- Fixed base of a robot arm: holds the first joint's drive, and all lines enter through it.
- Datum: middle of the underside, Z up.
- Below: a 330 mm square plate with four M12 threads on a 220 mm circle at 45°, and two 8 mm pins, one round and one diamond, at X ±112, 6 mm proud. A 184 mm opening in it gives access from underneath.
- A 180 mm round lid, 2 mm thick, closes the underside: eight M3 screws on 169 mm, O-ring 155 × 2.
- Above: the drive's 160 mm flange sits at Z 178, with twelve M6 screws on 146 mm and a 6 mm dowel. Its 132 mm body hangs 126 mm down; a thin lead passes beside it.
- At Y −130, Z 36: a connector with a 60 × 35 mm cut-out and four M4 screws at 83 × 32 mm.
- Load: up to 1,520 N m tilting, 700 N m about Z.
- Coolant spray, IP65.
- 300 a year.

The drive hangs inside, so the foot is a hollow bell, sand cast in A356 round a core. It flares from 177 mm at the top to 252 mm at the sole, with a wall of about 7 mm.

The tilting moment loads the bolts most when it acts along a diagonal: one of them then takes about 1,520 / 0.22 = 6.9 kN, which M12 carries easily. They stand where the flared wall would cover their heads, so four flutes cut into it give the key a straight way down to 18 mm pads.

The top ring is 18 mm thick, three screw diameters, and takes M6 threads 13.8 mm deep without breaking through. A slot beside the 132 mm bore passes the lead.

The floor is 12 mm thick. The pin holes stay blind in it, with 3 mm left, so they open no path for water. The lid lies in a 4 mm recess, deep enough that its screw heads don't stand out of the sole, with its O-ring groove inside the screw circle. A boss gives the connector a flat milled face on the round body.

The part in CadQuery (millimetres):

```python
"""Foot."""

import math
import cadquery as cq

METRIC = {3: (0.5, 2.5), 4: (0.7, 3.3), 6: (1, 5)}  # pitch, drill
M12_CLEAR, M12_SINK = 13.5, 22
LEAD_IN = 0.5
PILOT, DOWEL = 132, 6
MOUNT_COUNT, MOUNT_CIRCLE, MOUNT_M = 12, 146, 6
SEAT_DEPTH = 3 * MOUNT_M  # thickness of the ring that the drive is screwed to
LEAD_SLOT = 6
LEAN = math.tan(math.radians(1.5))
STOCK = 2
FOOT_D, FOOT_TOP, FOOT_WALL, FOOT_SOLE, FOOT_MOUTH = 252, 178, 7, 12, 150
FOOT_FLARE = ((124.2, 34), (119, 62), (108, 93), (95.5, 127), (89.8, 155), (88.5, FOOT_TOP))  # radius, height
BOLT_COUNT, BOLT_CIRCLE = 4, 220
FOOT_PAD, SCALLOP = 18, 28
FOOT_DOWELS, FOOT_LID, LID_SEAL, LID_GROOVE = (8, 224), (180, 2, 4), 155, (2.5, 1.6)
LID_SCREW_COUNT, LID_SCREW_CIRCLE, LID_SCREW_M = 8, 169, 3
DOWEL_IN_FOOT = 6
PLUG_BOSS, PLUG_FACE, PLUG_HEIGHT = (106, 66), -130, 36
PLUG_CUTOUT, PLUG_HOLES = (60, 35), (83, 32)  # heavy rectangular connector, size 10 B

FOOT_SEAT = cq.Plane((0, 0, FOOT_TOP), (0, 1, 0), (0, 0, 1))


def polar(r, angle):
    return r * math.cos(math.radians(angle)), r * math.sin(math.radians(angle))


def facing_down(z):
    return cq.Workplane(cq.Plane((0, 0, z), (-1, 0, 0), (0, 0, -1)))


def drilled(places, side):
    """Drills with a pointed tip, one at each place; side is their outline (r, z)."""
    r, z = side[-1]
    tip = z - r * math.tan(math.radians(20))
    tool = cq.Workplane("XZ").polyline([(0, 0), *side, (0, tip)]).close().revolve(360, (0, 0), (0, 1)).val()
    return places.eachpoint(lambda place: tool.moved(place), True)


def tapped(places, m, depth):
    pitch, drill = METRIC[m]
    return drilled(places, [(m / 2, 0), (m / 2, -depth), (drill / 2, -depth), (drill / 2, -depth - 2 * pitch)])


def reamed(places, d, depth):
    return drilled(places, [(d / 2, 0), (d / 2, -depth), (d / 2 - 0.1, -depth), (d / 2 - 0.1, -depth - 1)])


def scallops(wall, floor):
    """The four flutes over the foot's bolts."""
    low = SCALLOP + 2 * wall
    high = low + 5.5
    flute = (
        cq.Workplane("XY", origin=(BOLT_CIRCLE / 2 + 20, 0, floor))
        .slot2D(40 + low, low)
        .workplane(offset=FOOT_TOP - 20 - floor)
        .slot2D(40 + high, high)
        .loft()
        .val()
    )
    return cq.Workplane("XY").newObject(
        [flute.rotate(cq.Vector(0, 0, 0), cq.Vector(0, 0, 1), 45 + 90 * k) for k in range(BOLT_COUNT)]
    )


def foot_skin():
    width, height = PLUG_BOSS
    skin = (
        cq.Workplane("XZ")
        .moveTo(FOOT_D / 2, 0)
        .spline(FOOT_FLARE, tangents=[(-LEAN, 1), (-LEAN, 1)], includeCurrent=True)
        .lineTo(0, FOOT_TOP)
        .lineTo(0, 0)
        .close()
        .revolve(360, (0, 0), (0, 1))
    )
    boss = (
        cq.Workplane("XY", origin=(0, PLUG_FACE + 37 - 2 * STOCK, 0))
        .placeSketch(cq.Sketch().rect(width + 4, 74).vertices().fillet(6))
        .extrude(height, taper=1.5)
    )
    return (
        skin.union(boss)
        .edges()
        .filter(lambda e: abs(e.Center().z - height) < 0.01 and e.geomType() != "BSPLINE" and e.Center().y < -95)
        .fillet(4)
        .cut(scallops(0, FOOT_PAD + STOCK))
    )


def foot_room():
    ceiling = FOOT_TOP - SEAT_DEPTH
    bore = PILOT / 2 - STOCK
    wall = [(r - FOOT_WALL - 0.5, z) for r, z in FOOT_FLARE[:-2]] + [(FOOT_FLARE[-2][0] - FOOT_WALL, ceiling)]
    room = (
        cq.Workplane("XZ")
        .moveTo(FOOT_D / 2 - FOOT_WALL - 0.5, FOOT_SOLE)
        .spline(wall, includeCurrent=True)
        .lineTo(bore, ceiling)
        .lineTo(bore, FOOT_TOP + 10)
        .lineTo(0, FOOT_TOP + 10)
        .lineTo(0, -10)
        .lineTo(FOOT_MOUTH / 2, -10)
        .lineTo(FOOT_MOUTH / 2, FOOT_SOLE)
        .close()
        .revolve(360, (0, 0), (0, 1))
    )
    y0, z0 = PLUG_FACE + 8, FOOT_SOLE + 1
    plug_room = cq.Workplane("XY", origin=(0, y0, z0)).box(
        PLUG_CUTOUT[0] + 10, -80 - y0, PLUG_BOSS[1] - FOOT_WALL - 1 - z0, centered=(True, False, False)
    )
    return room.union(plug_room).cut(scallops(FOOT_WALL - 0.5, FOOT_SOLE - 1))


foot = foot_skin().cut(foot_room())

# The bore for the drive's pilot, and open to it the slot for the light ring's lead
r = PILOT / 2
seat_bore = (
    cq.Workplane("XZ", origin=(0, 0, FOOT_TOP))
    .polyline([(0, 1), (r + LEAD_IN, 1), (r + LEAD_IN, 0), (r, -LEAD_IN), (r, -SEAT_DEPTH - 1), (0, -SEAT_DEPTH - 1)])
    .close()
    .revolve(360, (0, 0), (0, 1))
)
light_angle = 180 - 180 / MOUNT_COUNT
slot_start, slot_end = PILOT / 2 - LEAD_SLOT / 2, MOUNT_CIRCLE / 2 - 1
lead_slot = (
    cq.Workplane(FOOT_SEAT)
    .workplane(offset=1)
    .pushPoints([polar((slot_start + slot_end) / 2, light_angle)])
    .slot2D(slot_end - slot_start + LEAD_SLOT, LEAD_SLOT, light_angle)
    .extrude(-(SEAT_DEPTH + 2))
)
foot = foot.cut(seat_bore.union(lead_slot))

# The lid's recess and the groove for its seal
foot = foot.cut(cq.Workplane("XY").circle((FOOT_LID[0] + 1) / 2).extrude(FOOT_LID[2]))
foot = foot.cut(
    cq.Workplane("XY", origin=(0, 0, FOOT_LID[2]))
    .circle(LID_SEAL / 2 + LID_GROOVE[0])
    .circle(LID_SEAL / 2)
    .extrude(LID_GROOVE[1])
)

# The plug's face and cutout
foot = foot.cut(cq.Workplane("XY", origin=(0, PLUG_FACE - 20, -10)).box(300, 20, 200, centered=(True, False, False)))
plug = cq.Workplane("XZ", origin=(0, PLUG_FACE, PLUG_HEIGHT))
foot = foot.cut(plug.placeSketch(cq.Sketch().rect(*PLUG_CUTOUT).vertices().fillet(5.5)).extrude(-9))

# The foot's bolts, with their spot faces
foot = foot.cut(
    cq.Workplane("XY").polarArray(BOLT_CIRCLE / 2, 45, 360, BOLT_COUNT).circle(M12_CLEAR / 2).extrude(FOOT_PAD + 1),
    clean=False,
)
foot = foot.cut(
    cq.Workplane("XY", origin=(0, 0, FOOT_PAD))
    .polarArray(BOLT_CIRCLE / 2, 45, 360, BOLT_COUNT)
    .circle(M12_SINK / 2)
    .extrude(STOCK + 1),
    clean=False,
)

seat = cq.Workplane(FOOT_SEAT)
for holes in (
    tapped(seat.polarArray(MOUNT_CIRCLE / 2, 0, 360, MOUNT_COUNT), MOUNT_M, 2.3 * MOUNT_M),
    # Clocks the drive, so that the encoders' zero goes with it
    reamed(seat.pushPoints([polar(MOUNT_CIRCLE / 2, 180 / MOUNT_COUNT)]), DOWEL, DOWEL + 2),
    tapped(facing_down(FOOT_LID[2]).polarArray(LID_SCREW_CIRCLE / 2, 0, 360, LID_SCREW_COUNT), LID_SCREW_M, 5),
    reamed(
        facing_down(0).pushPoints([(FOOT_DOWELS[1] / 2, 0), (-FOOT_DOWELS[1] / 2, 0)]),
        FOOT_DOWELS[0],
        DOWEL_IN_FOOT + 0.5,
    ),
    tapped(plug.rarray(*PLUG_HOLES, 2, 2), 4, 9),
):
    foot = foot.cut(holes, clean=False)

result = foot
```
